This lever hits a 2.7 g, 40 mm table tennis ball and should send it off at 5 m/s, every 4 seconds or so. It swings on a 3 mm steel pin along x. From that axis, (y, z) with y back and z up, and x from the middle of the ball and its slot:

- Ball at rest: (−41, −31); it leaves toward −y, 26 degrees upward, and is struck through a slot 13 mm wide.
- Cam: axis (−1, 24), with a snail lobe of 18 mm radius at x −2.2 to 1.8. It draws the lever back and drops it.
- Spring: hooked at (25.5, −48.5), in the plane x = −10. 0.31 N/mm, 39.5 mm free from hook to hook; its hooks fit a 3 mm post.
- Rubber bumper: 12 mm across, 11 long, at (−16.6, −9.6). It stops every shot, also those without a ball.
- Housing: the pin is bare from x −10.1 to 2.05, between a boss on the cover and one on the frame. The cover's inner face is at x −13.5; the lever's spring post reaches into a curved slot there, 4 mm wide, so that the hook can't slip off.

50,000 a year.

Four jobs meet on one pivot, so the lever is one flat acetal moulding, 3 mm thick in the arm, parted down its middle.

The hammer sits 46 mm below the pivot. When the arm stands 26 degrees from vertical, its face meets the ball square to the launch line; the arm swings 6 degrees further before it lands. The head is 9 mm wide, for the 13 mm slot, and hollowed from both sides to save weight.

The finger is 16 mm long. It stays on the lobe until the lever is 60 degrees back, then slips off the tip. A 15 mm crank stretches the spring from 2.0 to 6.5 N meanwhile, which stores 0.061 J; the ball needs 0.034.

The spring pulls 10 mm beside the arm and would tilt it, so the hub runs out that way and is 11.6 mm long. A flange, 12 by 9 mm, spreads the landing over the rubber.

CAD program (build123d, mm):

```python
"""Striker. Drawn hanging straight down, with the hammer's face toward -x.

The pin's axis is z here: (x, y, z) in this program is (y, z, x) of the brief.
"""

import math
from build123d import *

DRAFT = 0.6
COVER_IN = -13.5
END_PLAY = 0.25
BORE_PLAY = 0.14
PIN_SEAT = 3
LARGE_PIN_D = 3
LEVER_PIN_Z = COVER_IN + 0.4
LEVER_T, HUB_D, ARM_HALF = 3, 6.2, 3
HAMMER_AT, HAMMER_FACE, HAMMER_BACK, HAMMER_L, HAMMER_W = 46, 3.2, 7, 10, 9
FINGER_L, FINGER_ROOT, FINGER_ANGLE, CRANK_R, CRANK_ANGLE = 16, 4.2, 113, 15, 2  # angles with the arm hanging straight down
FINGER_BACK, FINGER_TIP = 6.8, 2.2
BUMPER_DOWN = 17
PAD_L, PAD_T, ARM_BACK = 12, 2, 6  # the arm's flange, which lands on the bumper, and its back behind that
POST_D, HOOK_D, CRANK_W = 3.8, 3, 6.6
POST_SUNK = 1.2
HUB_STEP = 0.3
SPRING_PLANE = -10
MAIN_SPRING = dict(wire=0.6, outer=5, active_coils=50, free_length=39.5)


def tan(degrees):
    return math.tan(math.radians(degrees))


def polar(r, degrees, about=(0, 0)):
    return about[0] + r * math.cos(math.radians(degrees)), about[1] + r * math.sin(math.radians(degrees))


def peg(at, d, root, tip, draft=DRAFT):
    """A boss or a core pin along z: d across at its root, narrowing toward its tip."""
    plane = Plane((*at, root), x_dir=(1, 0, 0), z_dir=(0, 0, math.copysign(1, tip - root)))
    length = abs(tip - root)
    return Solid.make_cone(d / 2, d / 2 - length * tan(draft), length, plane) if draft else Solid.make_cylinder(d / 2, length, plane)


def drafted(sketch, root, tip, draft=DRAFT):
    """A sketch raised along z: true to size at its root, narrowing toward its tip."""
    solids = []
    for face in sketch.faces():
        face = face if face.normal_at().Z > 0 else Face(face.outer_wire()).mirror(Plane.XY)
        solid = Solid.extrude(face, (0, 0, abs(tip - root)))
        if draft:
            solid = solid.draft(solid.faces().filter_by(Plane.XY, reverse=True), Plane.XY, draft)
        solids.append(Pos(0, 0, root) * (solid if tip > root else solid.mirror(Plane.XY)))
    return solids[0] if len(solids) == 1 else Compound(solids)


def oblong(x0, x1, y0, y1, corner=0):
    with BuildSketch(mode=Mode.PRIVATE) as outline:
        with Locations(((x0 + x1) / 2, (y0 + y1) / 2)):
            RectangleRounded(abs(x1 - x0), abs(y1 - y0), corner) if corner else Rectangle(abs(x1 - x0), abs(y1 - y0))
    return outline.sketch


def block(x0, x1, y0, y1, root, tip, draft=0, corner=0):
    return drafted(oblong(x0, x1, y0, y1, corner), root, tip, draft)


def rounded(corners, grow=0):
    """A polygon of (x, y, corner radius), anticlockwise, grown all round."""
    with BuildSketch(mode=Mode.PRIVATE) as outline:
        Polygon(*[c[:2] for c in corners], align=None)
        for x, y, r in corners:
            if r:
                fillet(outline.vertices().sort_by_distance((x, y, 0))[0], r)
        if grow:
            offset(amount=grow, kind=Kind.INTERSECTION)
    return outline.sketch


HUB_LOW = LEVER_PIN_Z + PIN_SEAT + END_PLAY
STRIKER_HUB = LEVER_T / 2 + HUB_STEP
POST_TIP, POST_SHOULDER = COVER_IN - POST_SUNK, SPRING_PLANE + MAIN_SPRING["outer"] / 2 + 0.2


def running_bore(d, z0, z1, play=BORE_PLAY):
    return [peg((0, 0), d + play, z0, z1, 0), peg((0, 0), d + play + 0.4, z0, z0 + 0.3, 45), peg((0, 0), d + play + 0.4, z1, z1 - 0.3, 45)]


near, far, crank = -HAMMER_AT + HAMMER_L / 2, -HAMMER_AT - HAMMER_L / 2, polar(CRANK_R, CRANK_ANGLE)
head = [(-HAMMER_FACE, far, 0.8), (HAMMER_BACK, far, 4), (HAMMER_BACK, near, 3), (-HAMMER_FACE, near, 0.8)]
with BuildPart() as striker:
    with BuildSketch():
        Polygon((-ARM_HALF, 0), (-ARM_HALF, near - 1), (ARM_HALF, near - 1), (ARM_BACK, -BUMPER_DOWN - 2), (ARM_BACK, -BUMPER_DOWN + 2), (FINGER_ROOT - 0.2, 0), align=None)
        Polygon((0, 0), (FINGER_L, 0), (FINGER_L - 0.5, FINGER_TIP), (0, FINGER_BACK), (-FINGER_BACK, FINGER_ROOT), rotation=FINGER_ANGLE, align=None)
        with Locations(Location(polar(CRANK_R / 2, CRANK_ANGLE), CRANK_ANGLE)):
            SlotCenterToCenter(CRANK_R, CRANK_W)
        Circle(FINGER_ROOT)
    extrude(amount=LEVER_T / 2, both=True)
    for side in (-1, 1):
        add(drafted(rounded(head), 0, side * HAMMER_W / 2))
        add(block(-ARM_HALF, PAD_T - ARM_HALF, -BUMPER_DOWN - PAD_L / 2, -BUMPER_DOWN + PAD_L / 2, side * LEVER_T / 2, side * HAMMER_W / 2, DRAFT, 0.6))
        add(block(-HAMMER_FACE + 3, HAMMER_BACK - 2.4, far + 2.4, near - 2.4, side * HAMMER_W / 2, side * 1.2, 1, 1.6), mode=Mode.SUBTRACT)
    add([peg((0, 0), HUB_D + 0.2, 0, HUB_LOW), peg((0, 0), HUB_D + 0.2, 0, STRIKER_HUB)])
    add([peg(crank, POST_D, 0, POST_SHOULDER), peg(crank, HOOK_D, POST_SHOULDER, POST_TIP)])
    add(running_bore(LARGE_PIN_D, HUB_LOW, STRIKER_HUB), mode=Mode.SUBTRACT)

result = striker.part
```
